A cabinet transformer needs a base that joins its laminated core to a steel mounting plate. The core's flat underside is 96 mm wide (x) and 60 mm deep (y) and can be joined at its two sides. From the core's centre, the plate has M4 holes at x ±40 and y ±43, and the screws are driven straight down past the core. The whole weighs 3.5 kg, with its centre of gravity 40 mm above the core's underside; it may hang on a vertical plate and must stand 5 g on a lorry, in dry air at 40 C. We make 30,000 a year.

The screws lie 13 mm beyond the core's faces, so one sheet can run under the core and out to them. I stamp it from 1.2 mm galvanised DX51D, with a 90 mm wide seat raised to 6 mm and a flat sole at each end. The bends stiffen the sheet.

At 5 g, 172 N acting 46 mm above the plate puts 92 N on a pair of screws 86 mm from the other pair. The upper bend is 12 mm from them. Across the 74 mm left beside the windows, that averages about 62 MPa, low for this steel. The load enters at the sides, so the peak is to be tested.

Ears widen the seat to 96 mm at mid-length and at the corners. They end flush with the core's sides, where the torch can reach. The 8 mm windows run right through the bends. The slots are 4.8 x 9 mm and are pierced after forming, so bending can't shift their spacing.

CAD program (build123d, mm):

```python
"""Foot."""

from math import cos, radians, sin
from build123d import *

CORE_W, STACK = 96, 60
FOOT_T, FOOT_L, FOOT_R, FOOT_CHAMFER = 1.2, 100, 1.2, 1.2
SEAT_W, SEAT_L, SEAT_Z, RAMP_ANGLE = 90, 62, 6, 55
RAMP_L = (SEAT_Z - FOOT_T - (2 * FOOT_R + FOOT_T) * (1 - cos(radians(RAMP_ANGLE)))) / sin(radians(RAMP_ANGLE))
RAMP_END = SEAT_L / 2 + (2 * FOOT_R + FOOT_T) * sin(radians(RAMP_ANGLE)) + RAMP_L * cos(radians(RAMP_ANGLE))
SOLE_FROM = 36.5
SLOT_W, SLOT_L, SLOT_SPAN = 4.8, 9, (80, 86)
VENT_W, VENT_X = 8, 17
VENT_FROM = 24
EAR_L, CORNER_EAR_L = 18, 2.5
FOOT_PILOT, FOOT_PILOT_SPAN = 6, 60


def span(u0, u1, v0, v1, mode=Mode.ADD):
    """A rectangle between its limits, in the open sketch."""
    return Polygon((u0, v0), (u1, v0), (u1, v1), (u0, v1), align=None, mode=mode)


def foot_section():
    """Half of the foot's section: seat, ramp and sole."""
    with BuildSketch() as section:
        with BuildLine():
            seat = Line((0, SEAT_Z), (SEAT_L / 2, SEAT_Z))
            knee = JernArc(seat @ 1, seat % 1, FOOT_R + FOOT_T, -RAMP_ANGLE)
            ramp = PolarLine(knee @ 1, RAMP_L, -RAMP_ANGLE)
            ankle = JernArc(ramp @ 1, ramp % 1, FOOT_R, RAMP_ANGLE)
            sole = Polyline(ankle @ 1, (FOOT_L / 2, FOOT_T), (FOOT_L / 2, 0), (RAMP_END, 0))
            ankle = JernArc(sole @ 1, (-1, 0), FOOT_R + FOOT_T, -RAMP_ANGLE)
            ramp = PolarLine(ankle @ 1, RAMP_L, 180 - RAMP_ANGLE)
            knee = JernArc(ramp @ 1, ramp % 1, FOOT_R, RAMP_ANGLE)
            Polyline(knee @ 1, (0, SEAT_Z - FOOT_T), seat @ 0)
        make_face()
    return section.sketch


with BuildPart() as foot:
    with BuildSketch(Plane.YZ):
        add(foot_section())
    extrude(amount=CORE_W / 2, both=True)
    with BuildSketch() as plan:
        span(-CORE_W / 2, CORE_W / 2, SOLE_FROM, FOOT_L / 2)
        chamfer(plan.vertices(), FOOT_CHAMFER)
        span(-SEAT_W / 2, SEAT_W / 2, 0, SOLE_FROM)
        # Weld ears, flush with the core's sides
        span(-CORE_W / 2, CORE_W / 2, 0, EAR_L / 2)
        span(-CORE_W / 2, CORE_W / 2, STACK / 2 - CORNER_EAR_L, STACK / 2)
        with GridLocations(2 * VENT_X, 0, 2, 1):
            span(-VENT_W / 2, VENT_W / 2, VENT_FROM, SOLE_FROM, Mode.SUBTRACT)
        with GridLocations(*SLOT_SPAN, 2, 2):
            SlotOverall(SLOT_L, SLOT_W, rotation=90, mode=Mode.SUBTRACT)
    extrude(amount=2 * SEAT_Z, both=True, mode=Mode.INTERSECT)
    mirror(about=Plane.XZ)
    with GridLocations(FOOT_PILOT_SPAN, 0, 2, 1):
        Hole(FOOT_PILOT / 2)

result = foot.part
```
